- Job: join the top plate of a vacuum vessel to the flange on which a cold head sits.
- Datum: top face of the plate. The neck starts 10 mm below it and ends 98 mm above it. Plate and flange are bored to suit the neck.
- Inside: the cold head is lowered through; its widest part is 86 mm across.
- Outside: screws with 8.5 mm heads are put in from below the flange, on a 118 mm circle, so the space beyond radius 54 must stay free.
- Load: 1 bar from outside. When the pump lies on its side, the head's weight acts about 180 mm from the plate; the whole pump weighs under 27 kg.
- Vacuum of 1e-8 mbar; permanent, leak-tight joints at both ends.
- 400 a year.

A plain round tube does all of this, so I saw it from stock: stainless steel 304, 100 mm outside, 2 mm wall, 108 mm long. It is bought polished and welded at both ends.

The 96 mm bore gives the 86 mm cold head 5 mm on each side as it goes in. Outside, the screw heads reach in to radius 54.75, which leaves 4.75 mm for the weld and the key.

Strength doesn't decide the wall. Pressure gives 0.1 MPa × 50 / 2 = 2.5 MPa. The whole pump's 265 N at 180 mm is 48 N m, and on a section modulus of 15,000 mm³ that adds 3 MPa. A 2 mm wall is easy to weld.

The part in build123d (millimetres):

```python
"""Neck. It stands on z = 0, its lower end, 10 mm below the plate's top face. BASE_TOP and WARM_Z are heights above the vessel's foot."""

from functools import cache
from build123d import *

WALL = 2
BASE_TOP = 295
NECK_D, NECK_SUNK, NECK_SOCKET = 100, 10, 5
NECK_FLANGE_T = 10
WARM_Z = 398
NECK_FLANGE_Z = WARM_Z - NECK_FLANGE_T
NECK_L = NECK_FLANGE_Z + NECK_SOCKET - BASE_TOP + NECK_SUNK
STANDING = (Align.CENTER, Align.CENTER, Align.MIN)
CUT = Mode.SUBTRACT


def disc(d, z0, z1, at=(0, 0), mode=Mode.ADD):
    with Locations((at[0], at[1], z0)):
        Cylinder(d / 2, z1 - z0, align=STANDING, mode=mode)


def bore(d, z0, z1, at=(0, 0)):
    disc(d, z0, z1, at, CUT)


@cache
def make_ring(outer, inner, length):
    with BuildPart() as p:
        disc(outer, 0, length)
        bore(inner, 0, length)
    return p.part


result = make_ring(NECK_D, NECK_D - 2 * WALL, NECK_L)
```
